- Holds the outer ring of a motor's rear bearing against its shoulder, so that the ring neither floats nor creeps in its warm aluminium seat.
- Bearing: 47 mm outside. Its ring stands 0.2 mm proud of the casting round it.
- Four M3 threads in the casting, on a 59 mm circle at 45°, concentric with the bearing.
- A 28 mm shim and a retaining ring turn with the shaft in the middle, and pliers must reach that ring.
- An encoder's mounting plate lies 7 mm behind the bearing, and its own screw heads at (0, ±21) only 4 mm; everything here must clear them.
- The shaft pushes on the cap with up to 447 N.
- 112 °C, inside a sealed room.
- Yearly need: 20,000.

The job is a flat clamp, so a stamped plate is enough. S355 at 2.5 mm is stiff, and with 3 mm screw heads it stands 5.5 mm high under the 7 mm limit.

Because the ring stands 0.2 mm proud, the plate meets the ring first and the screws bend it slightly toward the casting. It therefore keeps pressing when the aluminium grows. The 447 N push comes to about 112 N a screw.

The 41 mm bore laps the ring by 3 mm all round and leaves 6.5 mm a side round the turning shim, which is also room for pliers. The outside is a 53 mm square, because the four screws sit on its diagonals; a round plate over the same screws would be larger. Zinc plating keeps rust out of the bearing.

CAD program (FreeCAD, mm):

```python
"""Bearing cap. It clamps the rear bearing's outer ring to its shoulder, so that the ring neither floats nor creeps in the warm casting."""

import FreeCAD as App
import Part
from FreeCAD import Vector
from math import cos, radians, sin

CAP_W = 53
CAP_T = 2.5
CAP_CIRCLE = 59
REAR_SHOULDER_D = 41
CLEARANCE = {3: 3.4, 4: 4.5}


def polar(r, angle):
    return r * cos(radians(angle)), r * sin(radians(angle))


def pinwheel(x, y):
    return [(x, y), (-y, x), (-x, -y), (y, -x)]


CAP_SCREWS = pinwheel(*polar(CAP_CIRCLE / 2, 45))

cap = Part.makeBox(CAP_W, CAP_W, CAP_T, Vector(-CAP_W / 2, -CAP_W / 2, 0))
corners = [e for e in cap.Edges if e.BoundBox.ZLength > CAP_T / 2]
cap = cap.makeFillet(5, corners)

holes = [Part.makeCylinder(REAR_SHOULDER_D / 2, CAP_T + 2, Vector(0, 0, -1))]
for x, y in CAP_SCREWS:
    holes.append(Part.makeCylinder(CLEARANCE[3] / 2, CAP_T + 2, Vector(x, y, -1)))
cap = cap.cut(holes)

result = cap
Part.show(result)
```
